A robot's laser scanner looks out through a slit that runs all round its body. Behind the scanner the slit would show posts and cables, and the beam would strike them. A screen has to close that view. Datum: the robot's vertical axis and the top of a 3 mm aluminium shelf; y points to the rear.

- Scanner: 76 mm across, axis at y −165, beam 28 mm above the shelf. It needs 240° free, centred on the front.
- Slit: 20 to 36 mm above the shelf, at radius 250.
- Front posts, 13 mm hexagon, at x ±100, y −62; all posts and cables behind them are to be hidden from the front.
- A plate lies 54.5 mm above the shelf; a 2.5 mm lead must cross over the screen.
- The shelf ends at radius 248.5.
- No load but its own weight and driving shocks.
- Quantity: 200 a year.

What is left of the circle is a 120° sector behind the scanner. A long, low screen with straight runs suits bent sheet, so I cut it from 1.5 mm DC01 and powder-coat it black, to look like an empty slit.

The middle runs straight at y −98, from x −70 to 70, and clears the scanner by 28 mm. From there each wing turns back by 24° and runs 182 mm, to x ±236, y −24. Seen from the scanner, that tip lies 121° from straight ahead, so about 241° stays open.

The wall's top edge stands 46 mm above the shelf. It covers the slit with 10 mm to spare above, and leaves 8.5 mm under the plate for the lead. It starts 5.5 mm over the shelf, well below the slit, which gives the feet room to bend. Each wing has one foot, 60 mm long and turned to the rear, with two M3 screws out of the scanner's sight.

The part in CadQuery (millimetres):

```python
"""Lidar baffle. Closes the slit behind the lidar's 240 degrees of view, and hides posts and cables."""

import cadquery as cq

SHEET = 1.5  # thickness of the steel
BEND_R = 2  # inside radius on the brake
CLEAR = {2: 2.6, 3: 3.4, 4: 4.5, 5: 5.5, 6: 6.6, 8: 9}  # clearance holes, ISO 273
BAFFLE_Y, BAFFLE_X, BAFFLE_WING, BAFFLE_ANGLE, BAFFLE_H = -98, 70, 182, 24, 46
BAFFLE_FOOT, BAFFLE_SCREWS = (90, 150), (102, 138)  # along each wing
SIDES = (1, -1)


def folded(points, t=SHEET, r=BEND_R):
    """The section of a bent sheet whose middle runs through the points."""
    p = [cq.Vector(*q) for q in points]
    normals = [cq.Vector(0, 0, 1).cross(b - a).normalized() for a, b in zip(p, p[1:])]
    mitres = [normals[0], *((a + b) * (1 / (1 + a.dot(b))) for a, b in zip(normals, normals[1:])), normals[-1]]
    left, right = ([(q + m * (way * t / 2)).toTuple() for q, m in zip(p, mitres)] for way in SIDES)
    section = cq.Sketch().polygon([*right, *left[::-1], right[0]])
    for k in range(1, len(p) - 1):
        inner, outer = (left, right) if normals[k - 1].cross(normals[k]).z > 0 else (right, left)
        section = section.vertices(cq.selectors.NearestToPointSelector(outer[k])).fillet(r + t).reset()
        section = section.vertices(cq.selectors.NearestToPointSelector(inner[k])).fillet(r).reset()
    return section


def along(wing, x, y):
    """A point of the wing, seen from above."""
    return (wing * cq.Location((x, y, 0))).toTuple()[0][:2]


WINGS = [cq.Location((side * BAFFLE_X, BAFFLE_Y, 0), (0, 0, side * BAFFLE_ANGLE)) for side in SIDES]
WING_SCREWS = [along(wing, side * run, 13) for wing, side in zip(WINGS, SIDES) for run in BAFFLE_SCREWS]

right, left = [along(wing, side * BAFFLE_WING, 0) for wing, side in zip(WINGS, SIDES)]
heel = BEND_R + SHEET
baffle = (
    cq.Workplane("XY", origin=(0, 0, heel + 2))
    .placeSketch(folded([left, (-BAFFLE_X, BAFFLE_Y), (BAFFLE_X, BAFFLE_Y), right]))
    .extrude(BAFFLE_H - heel - 2)
)
for wing, side in zip(WINGS, SIDES):
    foot = (
        cq.Workplane("YZ", origin=(side * sum(BAFFLE_FOOT) / 2, 0, 0))
        .placeSketch(folded([(0, heel + 2), (0, SHEET / 2), (21, SHEET / 2)]))
        .extrude((BAFFLE_FOOT[1] - BAFFLE_FOOT[0]) / 2, both=True)
    )
    baffle = baffle.union(cq.Workplane(obj=foot.val().moved(wing)))
baffle = baffle.cut(cq.Workplane("XY").pushPoints(WING_SCREWS).circle(CLEAR[3] / 2).extrude(SHEET))

result = baffle
```
